On two axes of a measuring machine, a 2 mm steel leaf lies against the smooth back of an endless 16 AT5 belt, and this part must hold the belt to the leaf from the toothed side. The belt is 1.5 mm thick without its 1.2 mm teeth, the leaf has four holes for M4 screws at 12.5 mm either way along the belt and 13.5 mm either way across it, and the drive pulls with up to 407 N, while one axis has a brake that holds up to 804 N. A fixed face passes 20 mm from the belt's middle on one side, the belt's other run leaves about 38 mm of depth, and the shop needs 60 a year.

Friction on a belt's back creeps, so the teeth carry the pull. The clamp is 45 mm long and has nine gaps at 5 mm pitch; shared evenly, the brake's 804 N is 89 N a tooth.

The belt lies in a bed 16.5 mm wide and 1.5 mm deep. The clamp therefore closes metal to metal on the leaf, and the screws can't crush the belt. Each gap has a 2.5 mm floor, 0.1 mm below the tooth's tip, and flanks at 30 degrees, 5 more than the tooth's, so the teeth drop in easily.

The gaps run on past the bed and end in the cutter's radius there, so they have full width under the whole belt. Their ends stop about 0.9 mm short of the M4 threads. At 36 mm wide, the block clears the fixed face by 2 mm. It is 8 mm thick, tapped right through, milled from 6061 and anodised.

CAD program (build123d, mm):

```python
"""Belt clamp."""

import math
from dataclasses import dataclass, replace
from itertools import product as combinations
from build123d import *

BACK = Vector(0, 1, 0)
UP = Vector(0, 0, 1)
CUT = Mode.SUBTRACT


@dataclass(frozen=True)
class Drive:
    """The sizes of a belt drive and its idler. z runs along the shaft, from the middle of the long belt."""
    prefix: str
    pitch: float
    belt_w: float
    belt_t: float
    tooth: tuple  # width at the tip, height
    pulley_teeth: int
    pulley_d: float
    flange_d: float
    pinion_teeth: int
    wheel_teeth: int
    centres: float
    motor_shaft_d: float
    bearing: int
    collar_d: float
    key: tuple  # width, length, depth in the shaft
    housing_x: tuple
    housing_y: tuple
    housing_z: tuple
    step_x: float
    idler_bearing: int
    idler_gap: float
    sleeve: tuple  # diameter and length of its collar
    slide_x: tuple
    slide_w: float
    slide_t: float
    lug: tuple  # thickness, width
    clamp: tuple  # length, width, thickness

    def piece(self, name):
        return self.prefix + name.lower() if self.prefix else name

    @property
    def belt_back(self):
        return self.pulley_d / 2 + self.belt_t

    @property
    def pulley_w(self):
        return self.belt_w + 6

    @property
    def rise(self):
        return -self.housing_y[0]

    @property
    def top(self):
        return self.housing_z[1]

    @property
    def motor_face(self):
        return self.top - MOTOR_WALL

    @property
    def motor_flat(self):
        return self.motor_shaft_d / 2 - 0.5

    @property
    def wheel_z(self):
        return self.top + WHEEL_LIFT, self.top + WHEEL_LIFT + WHEEL_W

    @property
    def key_z(self):
        return 0, self.top + (WHEEL_LIFT + WHEEL_W) / 2

    @property
    def shaft_d(self):
        return BEARINGS[self.bearing][0]

    @property
    def bearing_z(self):
        """Where the two bearings begin."""
        return self.housing_z[0] + BEARING_SHOULDER, self.top - BEARINGS[self.bearing][2]

    @property
    def spacer_l(self):
        return self.bearing_z[1] - self.bearing_z[0] - BEARINGS[self.bearing][2]

    @property
    def cap_w(self):
        return BEARINGS[self.bearing][1] + 11

    @property
    def idler_half(self):
        return self.idler_gap / 2 + BEARINGS[self.idler_bearing][2]

    @property
    def slide_z(self):
        top = -self.idler_half - self.sleeve[1]
        return top - self.slide_t, top


BEARINGS = {6000: (10, 26, 8, 15.1), 6003: (17, 35, 10, 22.8), 6202: (15, 35, 11, 21.4), 6204: (20, 47, 14, 28.6)}  # bore, outside, width, inner ring
LIGHT = Drive("", pitch=5, belt_w=16, belt_t=1.5, tooth=(2.5, 1.2), pulley_teeth=25, pulley_d=38.6, flange_d=46,
              pinion_teeth=15, wheel_teeth=120, centres=99, motor_shaft_d=8, bearing=6202, collar_d=20, key=(5, 14, 3),
              housing_x=(-130, 42), housing_y=(-65, 31), housing_z=(14, 66), step_x=-56,
              idler_bearing=6000, idler_gap=0, sleeve=(14, 4), slide_x=(-26, 74), slide_w=28, slide_t=8, lug=(12, 30), clamp=(45, 36, 8))
HEAVY = Drive("Y ", pitch=10, belt_w=50, belt_t=2, tooth=(5, 2.5), pulley_teeth=16, pulley_d=49.1, flange_d=56,
              pinion_teeth=20, wheel_teeth=160, centres=129, motor_shaft_d=10, bearing=6204, collar_d=26, key=(6, 18, 3.5),
              housing_x=(-160, 52), housing_y=(-82, 36), housing_z=(31, 90), step_x=-70,
              idler_bearing=6003, idler_gap=30, sleeve=(22, 5), slide_x=(-36, 84), slide_w=36, slide_t=12, lug=(14, 38), clamp=(70, 78, 12))
WHEEL_LIFT = 6
WHEEL_W = 18
BEARING_SHOULDER = 3
MOTOR_WALL = 8
LINK_T = 2
GAP_FLANK = 30
GAP_ROOM = 0.1
METRIC = {3: (0.5, 3.4, 5.5, 2.5), 4: (0.7, 4.5, 7, 3), 5: (0.8, 5.5, 8.5, 4), 6: (1, 6.6, 10, 5), 8: (1.25, 9, 13, 6),
          10: (1.5, 11, 16, 8), 12: (1.75, 13.5, 18, 10), 20: (2.5, 22, 30, 17)}
SPACER_STUD = 7
DRILL_POINT = 1 / math.tan(math.radians(59))


def pm(a):
    return -a, a


def middle(span):
    return (span[0] + span[1]) / 2


def grid(x, y, z):
    """All points that the given values, or lists of values, make."""
    return [Vector(p) for p in combinations(*(v if isinstance(v, (tuple, list, range)) else (v,) for v in (x, y, z)))]


def frame(origin, z=UP, x=None):
    return Plane(origin=origin, x_dir=x, z_dir=z).location


def point(place, p=(0, 0, 0)):
    return (place * Pos(Vector(p))).position


def turned(place, way):
    return point(place, way) - place.position


@dataclass(frozen=True)
class Screws:
    """Screws of one joint. The points lie on the tapped piece; way leads to the heads, over a spacer of length stand and through grip."""
    m: float
    length: float
    grip: float
    way: Vector
    points: list
    button: bool = False
    stand: float = 0

    def at(self, place):
        return replace(self, way=turned(place, self.way), points=[point(place, p) for p in self.points])

    def frames(self, height=0):
        return [frame(p + self.way * height, self.way) for p in self.points]

    @property
    def depth(self):
        return (SPACER_STUD if self.stand else self.length - self.grip) + 2 * METRIC[self.m][0]


CLAMP_SCREWS = {d: Screws(m, length, LINK_T, UP, grid(pm(2.5 * d.pitch), pm(y), 0)) for d, m, length, y in ((LIGHT, 4, 10, 13.5), (HEAVY, 5, 12, 33))}


def block(x, y, z, mode=Mode.ADD):
    with Locations((middle(x), middle(y), middle(z))):
        Box(*(abs(b - a) for a, b in (x, y, z)), mode=mode)


def rounds(d, span, places=(Pos(),), mode=Mode.ADD):
    """Cylinders from span[0] to span[1] along the z of each place."""
    with Locations(*(p * Pos(0, 0, middle(span)) for p in places)):
        Cylinder(d / 2, abs(span[1] - span[0]), mode=mode)


def outline(points):
    return Face(Wire.make_polygon([Vector(p) for p in points]))


def turning(profile):
    """The solid that a profile in (radius, z) makes about z."""
    return Solid.revolve(Plane.XZ * (profile if isinstance(profile, Face) else outline(profile)), 360, Axis.Z)


def drilled(d, depth, places):
    """Blind holes that end in the drill's point."""
    with Locations(*places):
        add(turning([(0, 0), (d / 2, 0), (d / 2, -depth), (0, -depth - d / 2 * DRILL_POINT)]), mode=CUT)


def tap_drill(m, pitch=None):
    return round(m - (pitch or METRIC[m][0]) + 0.01, 1)


def tapped(screws, through=None):
    """The threads of a pattern: right through a wall, or blind with the core hole running on."""
    rounds(screws.m, (-(through or screws.depth), 0), screws.frames(), CUT)
    if not through:
        drilled(tap_drill(screws.m), screws.depth + 2 * METRIC[screws.m][0], screws.frames())


def band(r0, r1, centres):
    """The face inside a belt round two wheels, at x = 0 and x = centres."""
    lean = (r0 - r1) / centres
    out = [Vector(lean, s * math.sqrt(1 - lean * lean)) for s in (1, -1)]
    a, b = [n * r0 for n in out], [Vector(centres, 0) + n * r1 for n in out]
    return Face(Wire([Edge.make_three_point_arc(a[0], (-r0, 0), a[1]), Edge.make_line(a[1], b[1]),
                      Edge.make_three_point_arc(b[1], (centres + r1, 0), b[0]), Edge.make_line(b[0], a[0])]))


def slot(x, y, w):
    return Pos(x[0], y) * band(w / 2, w / 2, x[1] - x[0])


def tooth_gaps(d):
    """The two ends of each gap's floor; it is full width right across the belt's bed."""
    half = round(d.clamp[0] / d.pitch) // 2
    return [grid(k * d.pitch, pm(d.belt_w / 2 + 0.25), -d.belt_t - d.tooth[1] - GAP_ROOM) for k in range(-half, half + 1)]


d = LIGHT

length, w, t = d.clamp
with BuildPart() as clamp:
    block(pm(length / 2), pm(w / 2), (-t, 0))
    block(pm(length / 2), pm(d.belt_w / 2 + 0.25), (-d.belt_t, 0), CUT)
    for start, end in tooth_gaps(d):
        floor = frame((start.X, 0, start.Z), UP, BACK) * slot((start.Y, end.Y), 0, d.tooth[0])
        extrude(floor, -start.Z, dir=UP, taper=-GAP_FLANK, mode=CUT)
    tapped(CLAMP_SCREWS[d], t)

result = clamp.part
```
